Nose piece for an indoor drone, 200 a year. Datum: underside of the centre plate, on the centre line, where the battery's nose must stop; x forward, z up, in mm.

- Plate: 2 mm metal, front edge at x = 24. M3 screws come down at (6, ±20) and (18, 0).
- Battery: 42 to 46 wide, top 2 to 6 below the plate, base at z = -54. It pushes forward with 37 N when the drone hits a wall at 1 m/s.
- Depth camera: 90 x 25 x 25, two M3 threads 45 apart in its back. Back centre at x = 17, z = -54, looking 10° down.
- Balloon probe: 1.5 wire, starting at x = 30, z = -13.5 and pointing 13° down. Removable.
- Radio aerial: rubber rod, 3.4 thick, lying across, clear of the plate.
- A sensor lead's plug passes up through an 8 mm opening; the plate has an 11 mm hole for it at (8, 10).

Five jobs in five directions suit one sintered PA12 piece, hollow and with 2.5 mm walls. The rear wall, 58 mm wide and 46 mm deep, is the battery's stop; two openings of 14 x 26 mm lighten it. Side cheeks run down from it to a 3 mm seat, tilted 10°, with two clearance holes for the camera's screws.

A solid nose, 10 mm wide, reaches out ahead of the plate. Its 1.7 mm bore holds about 20 mm of the probe's wire, and a set screw from the side clamps it, so it comes out with one key. The aerial pushes into a 3.1 mm cross hole that grips its rubber, and lies 10 mm ahead of the plate's edge.

A collar of 10.2 mm with an 8 mm bore stands 2.5 mm up through the plate and keeps the sensor lead off its edge. The plate's screws and the set screw turn in brass inserts.

The model, in build123d:

```python
"""Camera bracket. Stops the battery, seats the depth camera, holds probe and aerial, and bushes the range sensor's lead; the origin is the middle of its top rear edge.
The places of camera, probe, aerial, lead and plate screws are given from the drone's middle at floor level, 60 behind that origin and 152 below it."""

from build123d import *

UP = (Align.CENTER, Align.CENTER, Align.MIN)
DOWN = (Align.CENTER, Align.CENTER, Align.MAX)
M3_CLEAR = 3.4
INSERT_D = 4
INSERT_DEPTH = 6
PLATE_T = 2
ARM_Z = 159
SPACER_H = 5
LOWER_Z = ARM_Z - SPACER_H - PLATE_T
PACK_L = 125
PACK_X = -65
DEPTH_CAMERA_AT, DEPTH_CAMERA_TILT = (77, 98), 10  # the middle of its back
DEPTH_CAMERA_H = 25
DEPTH_CAMERA_PITCH = 45  # two M3, 45 apart, in the camera's back
BRACKET_X = PACK_X + PACK_L
BRACKET_W, BRACKET_WALL, BRACKET_SEAT = 58, 2.5, 3
BRACKET_CHEEK = [(0, 0), (16, 0), (10, -24), (10, -35), (17, -40), (12, -66), (8, -66), (0, -52)]  # x, z from the top rear edge
BRACKET_WALL_H = 46
NOSE = [(0, 0), (24, 0), (44, -6), (51, -14), (48, -21), (14, -18), (0, -26)]
NOSE_W, NOSE_EYE = 10, (16, -11)
BRACKET_SCREWS = [(66, 20), (66, -20), (78, 0)]
RANGE_LEAD_AT, RANGE_LEAD_HOLE, RANGE_LEAD_BUSH = (68, 10), 8, 10.2  # passes a four-way JST-GH plug
PROBE_D, PROBE_AT, PROBE_DIP = 1.5, (90, 138.5), 13
PROBE_ROOT = 62
PROBE_PLAY = 0.1
PROBE_SCREW_AT = 11
AERIAL_D = 3.4
AERIAL_AT = (96, 143.5)
AERIAL_GRIP = 0.3


def rounded_polygon(corners):
    """A polygon through (x, y, radius) with each corner rounded."""
    with BuildSketch() as outline:
        with BuildLine():
            Polyline(*[(x, y) for x, y, _ in corners], close=True)
        make_face()
        for x, y, radius in corners:
            if radius:
                fillet(outline.vertices().sort_by_distance((x, y, 0))[0], radius)
    return outline.sketch


def polygon(points):
    return rounded_polygon([(x, y, 0) for x, y in points])


def depth_camera_place():
    return Pos(DEPTH_CAMERA_AT[0], 0, DEPTH_CAMERA_AT[1]) * Rot(0, DEPTH_CAMERA_TILT, 0)


def probe_place():
    return Pos(PROBE_AT[0], 0, PROBE_AT[1]) * Rot(0, PROBE_DIP, 0)


def probe_screw_place():
    """On the nose's right face, z outward."""
    return probe_place() * Pos(PROBE_SCREW_AT, -NOSE_W / 2, 0) * Rot(90, 0, 0)


here = Pos(-BRACKET_X, 0, -LOWER_Z)
cheek, nose = Plane.XZ * polygon(BRACKET_CHEEK), Plane.XZ * rounded_polygon([(x, z, 3 * (x > 30)) for x, z in NOSE])
screws = [(x - BRACKET_X, y) for x, y in BRACKET_SCREWS]
with BuildPart() as bracket:
    extrude(cheek, BRACKET_W / 2, both=True)
    with Locations((BRACKET_WALL, 0, -BRACKET_WALL)):
        Box(BRACKET_W, BRACKET_W - 2 * BRACKET_WALL, 80, align=(Align.MIN, Align.CENTER, Align.MAX), mode=Mode.SUBTRACT)
    with Locations((0, 0, -BRACKET_WALL_H)):
        Box(BRACKET_W, BRACKET_W - 2 * BRACKET_WALL, 80, align=DOWN, mode=Mode.SUBTRACT)
    with Locations(*[(0, y, -BRACKET_WALL_H / 2 - 3) for y in (15, -15)]):
        Box(2 * BRACKET_WALL, 14, 26, mode=Mode.SUBTRACT)
    extrude(nose, NOSE_W / 2, both=True)
    with Locations(*screws[:2]):
        Cylinder(4.5, INSERT_DEPTH + 1.5, align=DOWN)
    with Locations(here * depth_camera_place()):
        Box(BRACKET_SEAT, BRACKET_W, DEPTH_CAMERA_H + 2, align=(Align.MAX, Align.CENTER, Align.CENTER))
        with Locations((0, DEPTH_CAMERA_PITCH / 2), (0, -DEPTH_CAMERA_PITCH / 2)):
            Cylinder(M3_CLEAR / 2, 2 * BRACKET_SEAT, rotation=(0, 90, 0), mode=Mode.SUBTRACT)
    with Locations(*screws):
        Cylinder(INSERT_D / 2, INSERT_DEPTH, align=DOWN, mode=Mode.SUBTRACT)
    with Locations((RANGE_LEAD_AT[0] - BRACKET_X, RANGE_LEAD_AT[1])):
        Cylinder(RANGE_LEAD_BUSH / 2, PLATE_T + 0.5, align=UP)
        Cylinder(RANGE_LEAD_HOLE / 2, 4 * BRACKET_WALL, mode=Mode.SUBTRACT)
    with Locations((NOSE_EYE[0], 0, NOSE_EYE[1])):
        Cylinder(2, NOSE_W, rotation=(90, 0, 0), mode=Mode.SUBTRACT)
    with Locations(here * probe_place() * Rot(0, 90, 0)):
        Cylinder(PROBE_D / 2 + PROBE_PLAY, PROBE_ROOT, align=UP, mode=Mode.SUBTRACT)
    with Locations(here * probe_screw_place()):
        Cylinder(INSERT_D / 2, NOSE_W / 2, align=DOWN, mode=Mode.SUBTRACT)
    with Locations(here * Pos(AERIAL_AT[0], 0, AERIAL_AT[1])):
        Cylinder((AERIAL_D - AERIAL_GRIP) / 2, NOSE_W, rotation=(90, 0, 0), mode=Mode.SUBTRACT)

result = bracket.part
```
